- The part of a treadmill's side rail that the hand touches. Datum: the point where the steel core's axis meets its sloping rear end.
- Core: a square tube of 38.1 mm with 6 mm corners, running straight forward.
- Rear end: a flat face through the datum, 40 degrees from level, with its top leaning forward. A thin end cap covers it.
- Front end: it meets the console's arm on a plane that rises forward at 27 degrees and passes 53 mm below the axis at 459 mm ahead. The arm is about 94 mm wide there. Its underside is 55 mm below the axis; its top, where the plane comes out about 660 mm ahead, is 50 mm above.
- Underneath, from 257 mm ahead up to the console, lies the flat top of the upright's shroud, 56 mm below the axis.
- The core takes the runner's weight; this part passes 900 N into it.
- Warm and soft to hold, with bare, sweaty hands.
- 6,000 a year.

Integral-skin foam gives a soft grip and a closed skin that wipes clean, in one shot. It is poured round the core in a shut mould, so it bonds to the steel and needs no fixing.

The shape follows the two ends. At the console it is 94 mm wide and about 116 mm high, with a squarish lower half, to run on from the arm. Towards the rear it slims to 64 mm wide and 90 mm high, rounder underneath, where a hand can close round more of it. Sections are blended smoothly between.

Foam needs more than 5 mm of wall to fill. The thinnest place round the core is off its lower corners at the slim end, with nearly 8 mm. Only at the slanting ends does the foam run thinner, out to an edge, and there the mould needs vents.

The rear is cut by the 40 degree plane, flush with the core. The front stops 0.5 mm short of the joint with the arm, so the two don't rub.

The part in CadQuery (millimetres):

```python
"""Handrail. Integral-skin foam, moulded round the core.

x runs forward and z up; the brief's datum lies at x = 981.3, y = 0, z = 1116.
"""

from math import copysign, cos, radians, sin
import cadquery as cq

HANDRAIL = [(900, 1083, 1158, 56, 2.4), (1060, 1076, 1166, 64, 2.6), (1220, 1063, 1173, 82, 4), (1380, 1062, 1179, 92, 4.5),
            (1540, 1062, 1178, 94, 4.5), (1700, 1062, 1158, 94, 4.5)]  # x, bottom, top, width, fullness of the lower half
TIP, TIP_SLOPE, SEAM, SEAM_SLOPE = (942, 1083), 40, (1440, 1063), 27
CORE = (38.1, 38.1, 4, 6)
CORE_Z = 1116


def under(point, angle, lift=0):
    """All that lies under the slope through point (x, z), lifted square to it."""
    return (
        cq.Workplane("XY", origin=(0, 0, -900))
        .box(3000, 1600, 900 + lift, centered=(True, True, False))
        .rotate((0, 0, 0), (0, 1, 0), -angle)
        .translate((point[0], 0, point[1]))
    )


def handrail_section(x, z0, z1, width, full):
    points = []
    for a in (radians(15 * i) for i in range(24)):
        n = 2 / (2.5 if sin(a) > 0 else full)
        y = copysign(round(abs(cos(a)), 9) ** n, cos(a)) * width / 2
        z = (z0 + z1) / 2 + copysign(round(abs(sin(a)), 9) ** n, sin(a)) * (z1 - z0) / 2
        points.append(cq.Vector(x, y, z))
    return cq.Wire.assembleEdges([cq.Edge.makeSpline(points, periodic=True)])


core = (
    cq.Workplane("YZ", origin=(850, 0, CORE_Z))
    .rect(CORE[0], CORE[1])
    .extrude(900)
    .edges("|X")
    .fillet(CORE[3])
)

foam = (
    cq.Workplane(obj=cq.Solid.makeLoft([handrail_section(*row) for row in HANDRAIL]))
    .intersect(under(TIP, TIP_SLOPE))
    .cut(under(SEAM, SEAM_SLOPE, 0.5))
    .cut(core)
)

result = foam
```
